- Carries the gripper's spin drive from a splined coupling to a mitre gear inside a robot's wrist.
- Datum: the mitre gears' common apex, positive toward the coupling.
- Mitre gear: 17 mm bore, 5 × 5 key, from 23 to 45 mm, backed by a 0.5 mm shim.
- Needle bearings for a 15 mm shaft, without inner rings: −38 to −26 mm (closed end, 1 mm floor) and 292 to 304 mm.
- Ball bearing 15 × 28 × 7 from 87 to 94 mm; it takes the thrust. A ring in its housing, in front of it, leaves 18.4 mm free when squeezed for fitting.
- Surrounding bore 17.46 mm from 98 to 291 mm.
- Coupling: internal spline, module 0.6, 23 teeth, 25°, engaging from 316 to 334 mm.
- Peak torque 35.5 N m, reversing, 2870 rpm. 400 a year.

Needles run straight on the shaft, so its surface must be hard while the core stays tough. 16MnCr5, case-hardened 0.4 mm deep and ground, gives both. The blank is turned on a centre, because it is 370 mm long and mostly 15 mm thick.

From the front the steps are a 15 mm journal, a 17 mm seat for the gear, and a 20 mm collar that takes the shim at 45.5 mm. Behind the collar a 17.5 mm neck passes through the squeezed retaining ring. The neck's end is the ball bearing's shoulder, and a circlip groove behind the bearing holds it.

The weakest section is the 12 mm neck where the spline hob runs out. There the torque gives 16 × 35 500 / (π × 12³) = 105 MPa in shear. The neck lies just under the spline's roots, so the hob leaves no step. The spline's tips are 15 mm across, so the needle bearing slides over them.

CAD program (CadQuery, mm):

```python
"""J5 stub, along z toward the coupling. The mitre gears' apex, the brief's datum, lies at z = 168."""

import math
import cadquery as cq

LIGHT_PRESS = 0.012
KEY = {15: (5, 5, 3), 17: (5, 5, 3), 20: (6, 6, 3.5), 24: (8, 7, 4), 28: (8, 5, 2.5), 35: (10, 8, 5), 40: (12, 8, 5)}  # DIN 6885 by shaft: width, height, depth in the shaft


def polar(r, angle):
    return r * math.cos(math.radians(angle)), r * math.sin(math.radians(angle))


SHAFT_D = 15
SPLINE_MODULE, SPLINE_ANGLE, SHAFT_TEETH = 0.6, 25, 23  # involute spline, by which the wrist plugs into the shaft
WRIST_MODULE, WRIST_TEETH = 2, 42
STEP = WRIST_MODULE * WRIST_TEETH  # from gear to gear
MITRE_BACK = 45
MITRE_FRONT = 23
MITRE_BORE, MITRE_SHIM = 17, 0.5  # DIN 988 shims, picked at assembly, set each mitre gear's distance from its apex
MITRE_SHOULDER = MITRE_BACK + MITRE_SHIM
STUB_BEARING = (15, 28, 7)
STUB_NECK_D = 17.5
NOSE_X = 131  # inner face of the floor of the stub's front bearing


def stepped(steps, edge=0.5):
    """The (radius, z) corners of a turned piece, from steps (diameter, from, to) in rising z; outer corners are chamfered."""
    corners = [cq.Vector(d / 2, z) for d, *ends in steps for z in ends]
    corners += [cq.Vector(0, steps[-1][2]), cq.Vector(0, steps[0][1])]
    profile = []
    for before, here, after in zip(corners[-1:] + corners[:-1], corners, corners[1:] + corners[:1]):
        come, go = here - before, after - here
        if here.x and come.cross(go).z > 0 and min(come.Length, go.Length) > 2 * edge:
            profile += [here - come.normalized() * edge, here + go.normalized() * edge]
        else:
            profile.append(here)
    return [(p.x, p.y) for p in profile]


def in_steps(start, *steps):
    """Steps (diameter, from, to) that follow each other, from their diameters and ends."""
    ends = [start] + [end for _, end in steps]
    return [(d, low, high) for (d, high), low in zip(steps, ends)]


def tooth_flank(module, teeth, pressure, depth=1.25):
    """(radius, degrees from the tooth's middle) at the root, at the pitch circle and at the tip."""
    pitch = module * teeth / 2
    base, root = pitch * math.cos(math.radians(pressure)), pitch - depth * module

    def involute(r):
        angle = math.acos(min(base / r, 1))
        return math.tan(angle) - angle

    return [(r, math.degrees(math.pi / 2 / teeth + involute(pitch) - involute(r))) for r in (root, pitch, pitch + module)]


def spline_flanks(teeth):
    """Root, pitch point and tip of each flank, in their order round the spline."""
    flank = tooth_flank(SPLINE_MODULE, teeth, SPLINE_ANGLE)
    return [[polar(r, 360 * k / teeth + side * a) for r, a in flank][::-side] for k in range(teeth) for side in (-1, 1)]


def spline_cutter(teeth, start, end):
    """The ring that leaves the spline standing."""
    flanks = spline_flanks(teeth)
    ring = cq.Workplane("XY", origin=(0, 0, start)).circle(SPLINE_MODULE * teeth).moveTo(*flanks[0][0])
    for k, (first, middle, last) in enumerate(flanks):
        if k:
            ring = ring.lineTo(*first)
        ring = ring.threePointArc(middle, last)
    return ring.close().extrude(end - start)


DRIVE_CLIP = (15, 1, 14.3, 1.1)
SHAFT_SEAT, MITRE_SEAT = SHAFT_D + LIGHT_PRESS, MITRE_BORE + LIGHT_PRESS
MITRE_KEY = ((MITRE_FRONT + MITRE_BACK) / 2, 16)
SPLINE_X = 484
NECK_L = 10
J5_STUB_SPLINE = (SHAFT_TEETH, SPLINE_X, SPLINE_X + 18)
SHAFT_TIP, SHAFT_NECK = SPLINE_MODULE * (SHAFT_TEETH + 2), SPLINE_MODULE * (SHAFT_TEETH - 3)
STUB_BEARING_X = 255
STUB_BEARING_BACK = STUB_BEARING_X + STUB_BEARING[2]
J5_STUB = stepped(
    in_steps(
        NOSE_X + 1,
        (SHAFT_D, 2 * STEP + MITRE_FRONT),
        (MITRE_SEAT, 2 * STEP + MITRE_SHOULDER),
        (20, 2 * STEP + MITRE_SHOULDER + 8),
        (STUB_NECK_D, STUB_BEARING_X),
        (SHAFT_SEAT, STUB_BEARING_BACK),
        (DRIVE_CLIP[2], STUB_BEARING_BACK + DRIVE_CLIP[3]),
        (SHAFT_D, SPLINE_X - NECK_L),
        (SHAFT_NECK, SPLINE_X),
        (SHAFT_TIP, J5_STUB_SPLINE[2]),
    ),
    edge=0.3,
)

key_width, _, key_depth = KEY[MITRE_BORE]
keyway = (
    cq.Workplane("YZ", origin=(MITRE_BORE / 2, 0, 2 * STEP + MITRE_KEY[0]))
    .slot2D(MITRE_KEY[1], key_width, 90)
    .extrude(key_depth, both=True)
)

result = (
    cq.Workplane("XZ")
    .polyline(J5_STUB)
    .close()
    .revolve(360, (0, 0, 0), (0, 1, 0))
    .cut(keyway)
    .cut(spline_cutter(*J5_STUB_SPLINE))
)
```
